This part ends the 90° swing of a valve actuator's shaft at two adjustable screws. Angles are seen from above, anticlockwise from +x, with the valve open; shutting turns the shaft clockwise.

- Shaft: 12 teeth at 0°, 30° and so on, 18 mm over the tips, 15.15 mm at the roots, up to 2.72 mm thick. A flat 7.6 mm from the axis, facing 225°, cuts into two of them.
- Screws: M6, parallel to x, coming from -x at y = +8 mm (open) and -8 mm (shut). Their axes lie 3 mm above the shoulder that the part sits on. Their tips stand 11.2 mm from the axis, and adjust for 5° either way.
- Load: 20 N m against either screw, at every stroke.
- Room: 31 mm diameter, and 6.4 mm up from the shoulder that it sits on.
- It must not go on in a wrong position.

Yearly need: 10,000.

The two screws ask for two faces at right angles, each 11.2 mm from the axis, on one lobe that points to 45°. I make the lobe 30 mm across to fit the room, and the part 6 mm thick.

Each face begins 7.2 mm out, and the metal inside that falls away by 15°. The lever therefore stays at 7.2 mm or more at any setting, and the force at 20 / 0.0072 = 2.8 kN or less. Cast 304 takes these blows without a coating that could wear off.

The outline is investment cast round a plain hole, and the toothed bore is broached. Its slots are 2.85 mm wide for the shaft's teeth. A flat at 225° matches the shaft's and allows one position. It lies opposite the lobe, so the teeth that carry the stops' force are whole.

Outline and bore are symmetrical about the lobe's middle, so the cam also works upside down. Both mouths are countersunk to help the shaft in.

The model, in OpenSCAD:

```openscad
// Stop cam.

$fn = 192;
EPS = 0.01;

BULGE_D = 49;
MODULE = 1.5;
TEETH = 12;
SHIFT = 0.3;
ADDENDUM = 0.8 * MODULE;
PITCH_R = MODULE * TEETH / 2;
TIP_R = PITCH_R + MODULE * SHIFT + ADDENDUM;
STOP_OUT = 10.7;  // the stop screws' heads stand so far out past the housing's round bulge, which is BULGE_D across
STOP_L = 20;
M6_HEAD = 4;
STOP_HEAD_X = BULGE_D / 2 + STOP_OUT - M6_HEAD;
CAM_D = 30;
CAM_BACK_D = 21.6;
CAM_T = 6;
CAM_CORNER = 0.5;
CAM_HEEL = 7.2;  // each stop face begins this far out, so that it keeps its lever at any setting
CAM_RELIEF = 15;
CAM_FACE = STOP_HEAD_X - STOP_L;  // both stop faces, from the shaft's axis
SPLINE_MINOR = 15.7;  // the spline takes the pinion's cut-down teeth
SPLINE_MAJOR = 18.3;
SPLINE_SLOT = 2.85;
SPLINE_LEAD = 0.8;
MASTER_R = 7.6;  // one flat times the cam; it lies opposite the lobe, so that three teeth share each stop's force
MASTER_PLAY = 0.1;
MASTER_ANGLE = 225;
SPLINE_D = 18;
CAST_R = 1;


// Its flat lets the cam on in one position only.
module spline_section() {
    difference() {
        union() {
            circle(d = SPLINE_MINOR);
            for (i = [0 : TEETH / 2 - 1])
                rotate(i * 360 / TEETH)
                    square([SPLINE_MAJOR, SPLINE_SLOT], center = true);
        }
        rotate(MASTER_ANGLE)
            translate([MASTER_R + MASTER_PLAY, -SPLINE_D / 2])
                square([TIP_R, SPLINE_D]);
    }
}

// The lobe between the two stop faces, with rounded toes and relieved heels.
module lobe() {
    foot = CAM_HEEL * tan(CAM_RELIEF) - CAM_FACE;
    end = foot - CAM_D * tan(CAM_RELIEF);
    intersection() {
        offset(r = CAM_CORNER) offset(delta = -CAM_CORNER)
            intersection() {
                circle(d = CAM_D);
                translate([-CAM_FACE, -CAM_FACE])
                    square(CAM_D);
            }
        polygon([[end, CAM_D], [foot, 0], [0, foot], [CAM_D, end], [CAM_D, CAM_D]]);
    }
}

// The face towards -x ends the opening swing, the one towards -y the closing swing. The cam is the same either way up.
module cam_blank(bore) {
    sink_r = SPLINE_MINOR / 2 + SPLINE_LEAD;
    sink_t = sink_r - bore / 2;
    difference() {
        linear_extrude(CAM_T)
            offset(r = -2 * CAST_R) offset(delta = 2 * CAST_R)
                union() {
                    lobe();
                    circle(d = CAM_BACK_D);
                }
        translate([0, 0, -EPS])
            cylinder(h = CAM_T + 2 * EPS, d = bore);
        translate([0, 0, CAM_T / 2])
            for (side = [0, 1])
                mirror([0, 0, side])
                    translate([0, 0, CAM_T / 2 - sink_t])
                        cylinder(h = sink_t + EPS, r1 = bore / 2, r2 = sink_r + EPS);
    }
}

difference() {
    cam_blank(2 * MASTER_R);
    translate([0, 0, -EPS])
        linear_extrude(CAM_T + 2 * EPS)
            spline_section();
}
```
